When a robot finger curls, it draws 29.6 mm of a 2.4 mm wire bundle out of its base. Your part stores that length as a loop. Datum is the knuckle: x across, y back, z up.

It sits on the base's back face, y = 23, on two M1.6 threads at x = ±8, z = -77.5. Flat cables pass at x = ±11.5. A shoe of 6.3 mm radius runs in the loop, its centre between z = -70.5 and -52.5; its 3 mm key reaches 10 mm below the centre. A 5 mm spring pushes it down from z = -47.2. A 1.2 mm lid closes the tray at y = 27, with a screw at x = -4.5, z = -49.25. The lid is slotted for the key and for the spring, which reaches y = 28.1.

Above z = -41.2 lies a circuit board with its face at y = 24; a plug on it stands up to y = 25.8. The bundle must leave centrally at z = -25.5, inside y = 30.4, and bend no tighter than 7 mm on its centreline. We need 120 a year.

The shoe moves 18 mm and frees twice that, 36 mm, so the loop covers the 29.6 mm with some in reserve.

Its two legs lie at x = ±7.5. The fixed leg sits in a groove 2.1 mm deep, so the lid squeezes the 2.4 mm bundle by 0.3 mm and no pull passes on. The other leg runs into an open chute that climbs over the board's plug and turns to the middle. Its sideways bends have a 10 mm radius on the centreline, and its way is 2.8 mm wide, 0.2 mm clear on each side. At z = -44.5 and z = -30.5 it also bends over its floor, which is rounded by 9 mm, and the two bends add up: a taut bundle that lies into both bends to 7.2 mm, where 7 mm is the limit. With the loop's own 7.5 mm sideways and the shoe's 6.3 mm on the floor, it would bend to 5.4 mm.

A channel that climbs and turns at once would be slow to mill, so the tray is sintered from PA12 powder and left unpainted. The floor is 1.2 mm thick and the chute's walls are 0.9 mm. So thin a chute needs a foot near its end: a tapered keel stands on the board there. A slot in the floor guides the shoe's key, and its upper end seats the spring.

The model, in CadQuery:

```python
"""Cable tray. Holds the loop of the knuckle's bundle. One leg is clamped in its groove; the other runs out through the chute, whose keel stands on the back board."""

import math
import cadquery as cq

SIDES = (-1, 1)
BASE_BACK = 23
BOTTOM_PLATE = (-80, -75)
BACK_BOARD = (24, 26, 1)
BUNDLE_D = 2.4
SLIDE = 0.2
TRAY_HALF, TRAY_Z, TRAY_WALL, TRAY_SCREW_X = 10.2, (-82, -46), 1.2, 8
TRAY_Y = (BASE_BACK + TRAY_WALL, BASE_BACK + TRAY_WALL + BUNDLE_D + 2 * SLIDE)  # from its floor to its lid
SHOE_R = 6.3
SHOE_TRAVEL = (-70.5, -52.5)
SHOE_POCKET, SHOE_KEY = 4.2, (3, 10)                            # the spring's seat; the key's width and end, both from the centre
TAKE_UP_D = 5
TAKE_UP_SEAT = -47.2
CHUTE_Y, CHUTE_TURNS, CHUTE_END, CHUTE_WALL = (26.8, 29.2), (-51.5, -44.5, -30.5), -25.5, 0.9  # the tray's chute, 1 mm over the bundle's socket; where it rises, turns in and falls
CHUTE_BEND, CHUTE_ROUND = 10, 9                                 # radii of its sideways bends, on the centreline, and of its floor's; they add up, and leave a taut bundle 7.2
GRIP, PILOT = 0.3, 1.25                                         # how far a clamp squeezes its wires; the hole for a 1.6 mm thread-forming screw
CLEARANCE = {1.6: 1.8, 2: 2.2, 2.5: 2.7, 3: 3.2, 4: 4.3}


def span(pair):
    return pair[1] - pair[0]


def middle(pair):
    return sum(pair) / 2


def across(y):
    """A workplane with x and z as its axes; it extrudes toward -y."""
    return cq.Workplane("XZ", origin=(0, y, 0))


def block(x, y, z):
    return cq.Workplane(origin=(x[0], y[0], z[0])).box(span(x), span(y), span(z), centered=False)


LID_TOP = TRAY_Y[1] + TRAY_WALL
TRAY_SCREWS = [(s * TRAY_SCREW_X, middle(BOTTOM_PLATE)) for s in SIDES]
LID_SCREW = (-middle((TAKE_UP_D / 2 + SLIDE, SHOE_R)), middle((SHOE_TRAVEL[1], TRAY_Z[1])))
LEG_X, LEG_Y, CHUTE_FLOOR, WAY_HALF = SHOE_R + BUNDLE_D / 2, middle(TRAY_Y), CHUTE_Y[0] + 0.8, BUNDLE_D / 2 + SLIDE
CHUTE_X = LEG_X - WAY_HALF - CHUTE_WALL  # its inner side, where it leaves the tray


def chute_band(half):
    """The way from the loop's moving leg to the middle of the knuckle, in x and z."""
    angle = math.atan2(LEG_X, CHUTE_TURNS[2] - CHUTE_TURNS[1])
    tangent = CHUTE_BEND * math.tan(angle / 2)
    inner, outer = CHUTE_BEND - half, CHUTE_BEND + half

    def low(r, a):
        """A point on the lower bend."""
        return LEG_X - CHUTE_BEND + r * math.cos(a), CHUTE_TURNS[1] - tangent + r * math.sin(a)

    def high(r, a):
        """A point on the upper bend."""
        return CHUTE_BEND - r * math.cos(a), CHUTE_TURNS[2] + tangent - r * math.sin(a)

    return (
        across(CHUTE_Y[1])
        .moveTo(LEG_X + half, SHOE_TRAVEL[1])
        .lineTo(*low(outer, 0))
        .threePointArc(low(outer, angle / 2), low(outer, angle))
        .lineTo(*high(inner, angle))
        .threePointArc(high(inner, angle / 2), high(inner, 0))
        .lineTo(half, CHUTE_END)
        .lineTo(-half, CHUTE_END)
        .lineTo(*high(outer, 0))
        .threePointArc(high(outer, angle / 2), high(outer, angle))
        .lineTo(*low(inner, angle))
        .threePointArc(low(inner, angle / 2), low(inner, 0))
        .lineTo(LEG_X - half, SHOE_TRAVEL[1])
        .close()
    )


(floor, top), (rise, turn, fall), keel = TRAY_Y, CHUTE_TURNS, WAY_HALF + CHUTE_WALL

bends = [(floor, rise), (CHUTE_FLOOR, turn), (CHUTE_FLOOR, fall)]
ramp = (
    cq.Workplane("YZ", origin=(-TRAY_HALF, 0, 0))
    .polyline([(floor, TRAY_Z[0]), (CHUTE_Y[1], TRAY_Z[0]), (CHUTE_Y[1], 0), (CHUTE_FLOOR + fall / 3.5, 0), *bends[::-1]])
    .close()
    .extrude(2 * TRAY_HALF)
    .edges(cq.selectors.BoxSelector((-1, floor - 0.1, rise - 1), (1, CHUTE_FLOOR + 0.1, fall + 1)))
    .fillet(CHUTE_ROUND)
)
channel = chute_band(WAY_HALF).extrude(CHUTE_Y[1] - floor).intersect(ramp)

tray = (
    across(top)
    .center(0, middle(TRAY_Z))
    .rect(2 * TRAY_HALF, span(TRAY_Z))
    .extrude(top - BASE_BACK)
    .edges("|Y")
    .fillet(1)
)
tray = tray.union(block((CHUTE_X, TRAY_HALF), (BASE_BACK, CHUTE_Y[1]), (rise, turn + 1)))
tray = tray.union(chute_band(keel).extrude(span(CHUTE_Y)))
side = [(keel / 2, BASE_BACK + BACK_BOARD[2]), (keel, BASE_BACK + BACK_BOARD[2] + keel / 2), (keel, CHUTE_FLOOR)]
tray = tray.union(
    cq.Workplane("XY", origin=(0, 0, fall))
    .polyline([*side, *[(-x, y) for x, y in side[::-1]]])
    .close()
    .extrude(CHUTE_END - fall)
)
tray = tray.cut(block((CHUTE_X, TRAY_HALF), (top, CHUTE_Y[1]), (TRAY_Z[0], rise)))

loop_r = LEG_X + WAY_HALF
tray = tray.cut(
    across(top)
    .moveTo(-loop_r, SHOE_TRAVEL[1])
    .lineTo(-loop_r, SHOE_TRAVEL[0])
    .threePointArc((0, SHOE_TRAVEL[0] - loop_r), (loop_r, SHOE_TRAVEL[0]))
    .lineTo(loop_r, SHOE_TRAVEL[1])
    .close()
    .extrude(span(TRAY_Y))
)
take_up_half = (TAKE_UP_D + 3 * SLIDE) / 2
tray = tray.cut(block((-take_up_half, take_up_half), TRAY_Y, (SHOE_TRAVEL[0], TAKE_UP_SEAT)))
tray = tray.cut(block((-LEG_X - BUNDLE_D / 2, -SHOE_R), (top - BUNDLE_D + GRIP, top), (SHOE_TRAVEL[1], TRAY_Z[1])))
tray = tray.cut(channel)

# In floor and lid: a slot for the shoe's key, and a bore that guides the spring over its whole length. Their ends are the key's lower stop and the spring's seat.
key_slot = block([s * (SHOE_KEY[0] / 2 + SLIDE) for s in SIDES], (BASE_BACK, LID_TOP), (SHOE_TRAVEL[0] - SHOE_KEY[1], TAKE_UP_SEAT))
spring_bore = (
    cq.Workplane("XY", origin=(0, LEG_Y, SHOE_TRAVEL[0] - SHOE_POCKET))
    .circle(TAKE_UP_D / 2 + SLIDE)
    .extrude(TAKE_UP_SEAT - SHOE_TRAVEL[0] + SHOE_POCKET)
)
tray = tray.cut(key_slot).cut(spring_bore)

tray = tray.cut(across(LID_TOP).pushPoints(TRAY_SCREWS).circle(CLEARANCE[1.6] / 2).extrude(LID_TOP - BASE_BACK))
tray = tray.cut(across(LID_TOP).pushPoints([LID_SCREW]).circle(PILOT / 2).extrude(LID_TOP - BASE_BACK))

result = tray
```
